- Makes the cut edge of a loading opening safe for forearms and hands that slide over it all day.
- The opening is in 1.5 mm steel sheet: 927 mm along x, 914 mm along y, corners R35. Datum: its centre, on the sheet's underside.
- Two guard posts stand inside it with their outer faces at y ±455, from x 7.5 to 42.5. Nothing may narrow the opening there.
- A ledge on each post carries the rim from below; it is set to suit this part's underside.
- The sheet is powder coated after this part is on.
- 120 a year: two alike go round one opening.

A bare 1.5 mm edge is too thin to round for a forearm. A 6 mm round bar of S235 under it makes the edge 7.5 mm deep. The bar touches the sheet only 3 mm back from the edge, which leaves a groove 3 mm high under a thin lip. So the weld must fill this groove all the way round, from inside the opening, in short runs spread out to limit warping. Then sheet, weld and bar are ground to one round; an unfilled stretch would leave a lip that cuts.

The bar's middle lies 3 mm outside the opening's edge, so its inner side is flush and the 2 mm to the posts stays free. The corner radius follows from that: 35 + 3 = 38 mm at the bar's middle.

A closed ring would have to be bent back onto its own start. Two equal U shapes need two bends each, and one bending program serves both. Each has legs of 466.5 mm and is 920 mm across, measured on the bar's middle. The ends meet at x = 0, halfway along the sides and just clear of the posts, where a welder gets at them.

The model, in CadQuery:

```python
"""Bay edge. One half of the wire; it is welded under the sheet and ground flush with it.
Origin: the opening's centre, at the height of the wire's middle, 3 mm below the sheet's underside."""

import cadquery as cq

BAY_FROM, BAY_TO, BAY_HALF, BAY_R = 485, 1412, 457, 35
BAY_WIRE = 6

BAY_EDGE = ((BAY_TO - BAY_FROM + BAY_WIRE) / 2, BAY_HALF + BAY_WIRE / 2, BAY_R + BAY_WIRE / 2)  # half length, half width and radius of the wire's middle

x, y, r = BAY_EDGE
path = (
    cq.Workplane("XY")
    .moveTo(0, -y)
    .lineTo(x - r, -y)
    .tangentArcPoint((x, -y + r), relative=False)
    .lineTo(x, y - r)
    .tangentArcPoint((x - r, y), relative=False)
    .lineTo(0, y)
)
wire = cq.Workplane("YZ").moveTo(-y, 0).circle(BAY_WIRE / 2).sweep(path)

result = wire
```
